Around each end of a rack shuttle runs an upright wall that hides drives and wiring.

In mm from the shuttle's middle (across, along) and above the rails:

- Lid welded on top: 760 wide, from 264 to 570 along, end corners R60; underside at 328.8 to 420 along, then sloping to about 239 at the end.
- Side wheels, 150 across, at 380 along, height 75; they stand out through the wall.
- End wheels, 150 across, at ±220, height 110, sinking 50; they stand out too.
- End guide rollers, 45 across, at ±86 and ±316, 561 along, on pins eccentric by 0.5, top at 53, sinking 50; side ones at 290 along, top at 18.
- Distance sensors look out past the end at ±20, height 49.
- M4 posts: end ±130, height 50; sides 251 along, height 60.
- The tote deck ends 238 along, and arms move above height 177 up to 264 along.
- Room: 390 across, 580 along.
- 600 a year, white, handled by fitters.

A wall round three sides with R60 corners can be a single strip. I cut it by laser from 1.2 mm DC01, brush its edges in the flat and roll both corners, so no upright seam needs welding or grinding. DC01 welds easily to the lid, and powder coating follows the weld.

The upper edge follows the lid's underside, with 0.15 mm left for the weld. The lower edge is at 42.

Round-topped arches of 82 mm radius leave 7 mm beside each wheel. They are open below, so the end wheels can sink and the cover lifts off over all of them. Between and outside the end arches the lower edge steps up to 55, which clears the rollers' tops by 2 mm and the middle of the sensors' beams by 6. At the corners the steps end at 345 across, 6.1 mm from the outer rollers, or 5.6 with the eccentric pins turned that way. Ending at 340, they would leave 1.5 mm, or 1 mm with the pins turned that way. A rolled corner can stray by as much, and its edge would then cut the roller.

Under the arms the sides run back to 240 along, 2 mm short of the deck; above 158.5 they stop at 264. Four 4.5 mm holes meet the posts.

The model, in CadQuery:

```python
"""Cover skirt. One strip, rolled round both corners; the lid is welded on its upper edge."""

import math
import cadquery as cq

BOTH = (-1, 1)
CLEAR = {3: 3.4, 4: 4.5, 5: 5.5, 6: 6.6, 8: 9.0}
HALF_W, HALF_L, HEIGHT = 380, 570, 330
BAY_Y = 264  # where the housings begin
CREASE_Y, NOSE_Z = 420, 240  # the slope runs from the crease down to the nose
SLOPE = math.atan2(HEIGHT - NOSE_Z, HALF_L - CREASE_Y)
CORNER_R = 60
COVER_T = 1.2
WELD_GAP = 0.15
HEM_Z, NOTCH_Z = 42, 55
NOTCH_MID, NOTCH_END = 115, 345  # the lower edge steps up over the rollers, and stays clear beside them
ARCH_R, ARCH_RISE = 82, 4
LEG_Y = 240  # the flank reaches back under the arms
FRONT_POST, SIDE_POST = (130, 50), (251, 60)
DECK_Z = 160
DECK_T = 1.5
UNDER_DECK = DECK_Z - DECK_T
WHEEL_D = 150
AXLE_Y, AXLE_Z = 380, WHEEL_D / 2
CROSS_X, CROSS_Z = 220, 110


x, y, under = HALF_W - COVER_T / 2, HALF_L - COVER_T / 2, HEIGHT - COVER_T - WELD_GAP
crease = CREASE_Y - COVER_T * math.tan(SLOPE / 2)
rounded = (
    cq.Workplane("XY")
    .box(2 * x, 2 * y, HEIGHT, centered=(True, True, False))
    .edges("|Z")
    .fillet(CORNER_R - COVER_T / 2)
)
middle = (
    cq.Workplane("YZ")
    .polyline(
        [
            (LEG_Y, HEM_Z),
            (y, HEM_Z),
            (y, under - (y - crease) * math.tan(SLOPE)),
            (crease, under),
            (BAY_Y, under),
            (BAY_Y, UNDER_DECK),
            (LEG_Y, UNDER_DECK),
        ]
    )
    .close()
    .extrude(x, both=True)
    .intersect(rounded)
)
walls = [f for f in middle.faces().vals() if abs(f.normalAt().z) < 1e-6 and f.normalAt().y > -0.5]

skirt = cq.Workplane("XY")
for wall in walls:
    for s in BOTH:
        skirt = skirt.union(cq.Workplane(obj=wall.thicken(s * COVER_T / 2)))

front_cuts = (
    cq.Workplane("XZ", origin=(0, HALF_L, 0))
    .pushPoints([(s * CROSS_X, 0) for s in BOTH])
    .slot2D(2 * (CROSS_Z + ARCH_RISE) + 2 * ARCH_R, 2 * ARCH_R, 90)
    .pushPoints([(0, 0)])
    .rect(2 * NOTCH_MID, 2 * NOTCH_Z)
    .pushPoints([(s * FRONT_POST[0], FRONT_POST[1]) for s in BOTH])
    .circle(CLEAR[4] / 2)
    .extrude(CORNER_R / 2, both=True)
)
skirt = skirt.cut(front_cuts)

for s in BOTH:  # the outer notches end square to the corner
    mid_x, mid_y = s * (HALF_W - CORNER_R), HALF_L - CORNER_R
    way_x = s * NOTCH_END - mid_x
    way_y = math.sqrt(CORNER_R**2 - way_x**2)
    notch = (
        cq.Workplane("XY")
        .polyline(
            [
                (s * CROSS_X, mid_y),
                (mid_x, mid_y),
                (mid_x + 2 * way_x, mid_y + 2 * way_y),
                (s * CROSS_X, HALF_L + CORNER_R),
            ]
        )
        .close()
        .extrude(NOTCH_Z)
    )
    skirt = skirt.cut(notch)

side_cuts = (
    cq.Workplane("YZ")
    .pushPoints([(AXLE_Y, 0)])
    .slot2D(2 * AXLE_Z + 2 * ARCH_R, 2 * ARCH_R, 90)
    .pushPoints([SIDE_POST])
    .circle(CLEAR[4] / 2)
    .extrude(HALF_W + 1, both=True)
)
skirt = skirt.cut(side_cuts)

result = skirt
```
